- Mounting panel for the electrical gear of a processing line, inside a side housing.
- It fixes to an upright steel plate with six M6 threads: three columns 510 mm apart, two rows 500 mm apart.
- Room on the plate: 1,200 mm long, 560 mm high. Doors close 280 mm in front of it.
- Units, width × height in mm, each with an M4 screw 10 mm above and below: valve 50 × 110, two drives 85 × 180, drive 130 × 230, resistor 80 × 230, buffer 64 × 124, switch 54 × 130.
- A DIN rail 1,060 mm long, with units up to 125 mm high, on three M4 screws 510 mm apart.
- The gear weighs 18 kg, is up to 165 mm deep, and must come off from the front.
- The panel needs an M5 earth point.
- 20 a year.

Gear that comes off from the front needs threads in the panel, and those need space behind. So the sheet is folded into a wide, shallow hat. The face is 1,120 × 470 mm and stands 18 mm off the plate, and two 24 mm feet take the six M6 screws. The folds also stiffen the face.

The drives and other large units share a lower row, and the rail runs above them. That makes 14 unit screws and three for the rail: 17 self-clinching M4 nuts, pressed in from behind. In 2 mm sheet a tapped M4 would hold under three turns.

The sheet is bought galvanised and stays unpainted, so the drives' metal backs touch bare zinc, which bonds them against interference. It is not their protective earth: each drive's earth terminal still needs its own earth lead. One 5 mm hole takes the pressed earth stud. Laser cutting and four folds make it without tooling.

The part in build123d (millimetres):

```python
"""Control panel. Seen from the doors, its x points right, its y up and its z outward from the steel plate.

The origin lies on the plate's face, 200 to the right of the right-hand column of M6 threads and 75 below their lower row.
In the constants, y is measured to the left from there (the program's -x) and z upward (the program's y).
"""

import math
from build123d import *

RIGHT, LEFT, AFT, FORE, UP, DOWN = (Vector(v) for v in ((1, 0, 0), (-1, 0, 0), (0, 1, 0), (0, -1, 0), (0, 0, 1), (0, 0, -1)))
SIDES = (1, -1)
CLEAR = {3: 3.4, 4: 4.5, 5: 5.5, 6: 6.6, 8: 9, 10: 11, 12: 13.5, 14: 15.5}
CLINCH = {3: (4.2, 6.3, 1.5), 4: (5.4, 7.9, 2), 5: (6.4, 8.7, 2)}
STUD_D = 5
DRILL_POINT = 0.3  # 118 degree point, times the drill
SKIN_T = 2
SKIN_R = 2
PANEL_Y, PANEL_Z, PANEL_RISE, PANEL_FOOT = (150, 1270), (90, 560), 18, 24
PANEL_BOLTS = [(y, z) for y in (200, 710, 1220) for z in (PANEL_Z[0] - 15, PANEL_Z[1] + 15)]
DIN_Z = 480
DIN_SCREWS = (200, 710, 1220)
PANEL_UNITS = {  # width, height, depth, places along y and z
    "Nip valve": (50, 110, 50, [(230, 270)]), "Servo drive": (85, 180, 165, [(400, 250), (540, 250)]),
    "Vector drive": (130, 230, 165, [(760, 250)]), "Braking resistor": (80, 230, 40, [(930, 250)]), "Buffer module": (64, 124, 120, [(1120, 250)]),
    "Network switch": (54, 130, 105, [(1220, 250)]),
}
UNIT_LUG = 10  # screws above and below a unit
PANEL_EARTH = (320, 390)


def frame(origin, z_dir, x_dir=None):
    return Location(Plane(origin=origin, x_dir=x_dir, z_dir=z_dir))


def middle(pair):
    return (pair[0] + pair[1]) / 2


def span(pair):
    return abs(pair[1] - pair[0])


def rod(d, length, at=(0, 0, 0), way=UP, mode=Mode.ADD):
    with Locations(frame(at, way)):
        Cylinder(d / 2, length, align=(Align.CENTER, Align.CENTER, Align.MIN), mode=mode)


def spun(contour):
    return Solid.revolve(Face(Wire.make_polygon([(r, 0, z) for r, z in contour])), 360, Axis.Z)


def note(p, **feature):
    """Keeps a feature's sizes with the piece, for its drawing and its programs."""
    vars(p).setdefault("features", []).append(feature)


def finished(p):
    part = p.part
    part.features = vars(p).get("features", [])
    return part


def hole(p, points, out, contour, **sizes):
    """Holes of this contour (radius, depth) into the face that looks toward out."""
    with Locations(*[frame(at, out) for at in points]):
        add(spun([(0, 0), *[(r, -z) for r, z in contour], *([(0, -contour[-1][1])] if contour[-1][0] else [])]), mode=Mode.SUBTRACT)
    for at in points:
        note(p, at=Vector(at), out=Vector(out), **sizes)


def drill(p, points, out, d, depth, blind=False):
    hole(p, points, out, [(d / 2, 0), (d / 2, depth)] + [(0, depth + DRILL_POINT * d)] * blind, kind="hole", d=d, depth=depth, blind=blind)


def inset(path, by):
    """A square-cornered path, moved to its right."""
    ways = [(Vector(b) - Vector(a)).normalized() for a, b in zip(path, path[1:])]
    rights = [Vector(w.Y, -w.X) * by for w in ways]
    shifts = [rights[0], *(a + b for a, b in zip(rights, rights[1:])), rights[-1]]
    return [(x + s.X, y + s.Y) for (x, y), s in zip(path, shifts)]


def folded(p, plane, path, t, r, width):
    """Sheet of thickness t to the right of path, bent at inner radius r, and as wide as width along the plane's normal."""
    back = inset(path, t)
    with BuildSketch(mode=Mode.PRIVATE) as section:
        Polygon(*back, *path[::-1], align=None)
        for k in range(1, len(path) - 1):
            a, b, c = (Vector(q) for q in path[k - 1:k + 2])
            right_turn = (b - a).cross(c - b).Z < 0
            for corner, radius in ((back[k], r if right_turn else r + t), (path[k], r + t if right_turn else r))[::1 if right_turn else -1]:
                fillet(section.vertices().sort_by_distance(corner)[0], radius)
    extrude(plane * section.sketch, abs(width), plane.z_dir * math.copysign(1, width))
    note(p, kind="folded", plane=plane, path=path, t=t, r=r, width=width)


def hat(width, height, foot):
    return [(-width / 2 - foot, 0), (-width / 2, 0), (-width / 2, height), (width / 2, height), (width / 2, 0), (width / 2 + foot, 0)]


def unit_screws():
    return [(y, z + s * (h / 2 + UNIT_LUG)) for _, h, _, places in PANEL_UNITS.values() for y, z in places for s in SIDES]


def panel_nuts():
    return unit_screws() + [(y, DIN_Z) for y in DIN_SCREWS]


with BuildPart() as p:
    path = [(a + middle(PANEL_Z), b + SKIN_T * (b == 0)) for a, b in hat(span(PANEL_Z), PANEL_RISE, PANEL_FOOT)]
    folded(p, Plane.YZ.offset(-PANEL_Y[1]), path, SKIN_T, SKIN_R, span(PANEL_Y))
    for y, z in PANEL_BOLTS:
        rod(CLEAR[6], SKIN_T, (-y, z, 0), UP, Mode.SUBTRACT)
    drill(p, [(-y, z, PANEL_RISE) for y, z in panel_nuts()], UP, CLINCH[4][0], SKIN_T)
    drill(p, [(-PANEL_EARTH[0], PANEL_EARTH[1], PANEL_RISE)], UP, STUD_D, SKIN_T)

result = finished(p)
```
